- Guides the left edge of a shelf in a plasma chamber. One per machine holds an earthed tray that slides in and out by hand; the other holds a live RF electrode. 400 a year.
- Datum: the shelf's underside, and its front edge when home.
- Shelf: aluminium, 3 thick; its edge runs 6 from the earthed chamber wall. The tray is 210 long and must stop with its rear edge at 210. The electrode is 208 long.
- Wall: M4 studs, 10 long, stand 10 below the datum at 38 and 188 from the front. Each has a weld collar 5.5 across and 1 high.
- Load: 20 N on the tray, also when it is half out.
- Oxygen plasma and vacuum, up to 120 °C. No grease, no trapped air.

PTFE slides dry, insulates the live shelf and stands oxygen plasma. The slide is milled from it, 212 x 34 x 10.

The groove is 3.5 high for the 3 mm shelf and 5.2 deep. That holds 4 mm of the shelf's edge and leaves 4.8 mm of PTFE between a live shelf and the wall. Its mouth flares by 1.5 each way over 8 mm, so a tray finds it by hand. The groove ends at 210 and stops the tray there; a cross cut 4 wide makes that end flat, where a cutter would leave it round.

PTFE creeps and grows. From 20 to 120 °C the 150 mm between studs gain about 1.8 mm, so the front hole is a slot that lets its stud move 2 mm each way, while the rear hole locates. Counterbores of 12 leave a 4.5 web and sink a spring washer and nut below the face. Small recesses at the back clear the weld collars.

The model, in FreeCAD:

```python
"""Left slide. It lies on the wall at z = 0; y runs up from the shelf's underside, and x to the rear from the slide's front end, which lies 7 behind the shelf's front edge."""

import FreeCAD as App
import Part
from FreeCAD import Vector


def row(count, pitch, middle=0):
    """Evenly spaced places about a middle."""
    return [middle + (k - (count - 1) / 2) * pitch for k in range(count)]


SHELF_T = 3
SHELF_L = 210
SHELF_Y = -5
SLIDE_T, SLIDE_L, SLIDE_Y, SLIDE_BELOW, SLIDE_ABOVE = 10, 212, 2, 19, 15  # the last two: how far it reaches below and above the shelf's underside
SLIDE_GROOVE, SLIDE_PLAY, SLIDE_LEAD, SLIDE_END = 5.2, 0.5, (8, 1.5), (4, 3)  # lead-in's length and flare; cross cut's width and overrun
SLIDE_REACH, SLIDE_STRAY = SHELF_Y + SHELF_L - SLIDE_Y, 3  # the front stud's slot lets a warm slide grow
SLIDE_STUDS, SLIDE_STUD_Z, SLIDE_HOLE, SLIDE_BORE, SLIDE_WEB, SLIDE_RELIEF = row(2, 150, 106), -10, 5, 12, 4.5, (6.5, 1.2)


def slot(length, width, z0, z1, spot, turn=0):
    """Round-ended slot from z0 to z1."""
    a, r = (length - width) / 2, width / 2
    outline = Part.Wire([
        Part.LineSegment(Vector(-a, -r, 0), Vector(a, -r, 0)).toShape(),
        Part.Arc(Vector(a, -r, 0), Vector(a + r, 0, 0), Vector(a, r, 0)).toShape(),
        Part.LineSegment(Vector(a, r, 0), Vector(-a, r, 0)).toShape(),
        Part.Arc(Vector(-a, r, 0), Vector(-a - r, 0, 0), Vector(-a, -r, 0)).toShape(),
    ])
    solid = Part.Face(outline).extrude(Vector(0, 0, z1 - z0))
    solid.Placement = App.Placement(Vector(spot[0], spot[1], z0), App.Rotation(Vector(0, 0, 1), turn))
    return solid


groove, (lead, flare), (cross, overrun) = SHELF_T + SLIDE_PLAY, SLIDE_LEAD, SLIDE_END
studs = [(x, SLIDE_STUD_Z) for x in SLIDE_STUDS]
floor = SLIDE_T - SLIDE_GROOVE
end = SLIDE_REACH - cross / 2

slide = Part.makeBox(SLIDE_L, SLIDE_BELOW + SLIDE_ABOVE, SLIDE_T, Vector(0, -SLIDE_BELOW, 0))
slide = slide.makeFillet(2, [e for e in slide.Edges if abs(e.Length - SLIDE_T) < 1e-6])

points = [(-lead, 0), (0, -flare), (lead, 0), (end, 0), (end, groove), (lead, groove), (0, groove + flare), (-lead, groove), (-lead, 0)]
outline = Part.makePolygon([Vector(x, y, floor) for x, y in points])
slide = slide.cut(Part.Face(outline).extrude(Vector(0, 0, SLIDE_GROOVE)))
slide = slide.cut(slot(groove + 2 * overrun, cross, floor, SLIDE_T, (end, groove / 2), 90))  # a cross cut leaves the end flat

for d, z0, z1 in ((SLIDE_HOLE, 0, SLIDE_T), (SLIDE_BORE, SLIDE_WEB, SLIDE_T), (SLIDE_RELIEF[0], 0, SLIDE_RELIEF[1])):  # for the studs, their nuts and their welds
    slide = slide.cut(slot(d + SLIDE_STRAY, d, z0, z1, studs[0]))
    slide = slide.cut(Part.makeCylinder(d / 2, z1 - z0, Vector(studs[1][0], studs[1][1], z0)))

result = slide.removeSplitter()
Part.show(result)
```
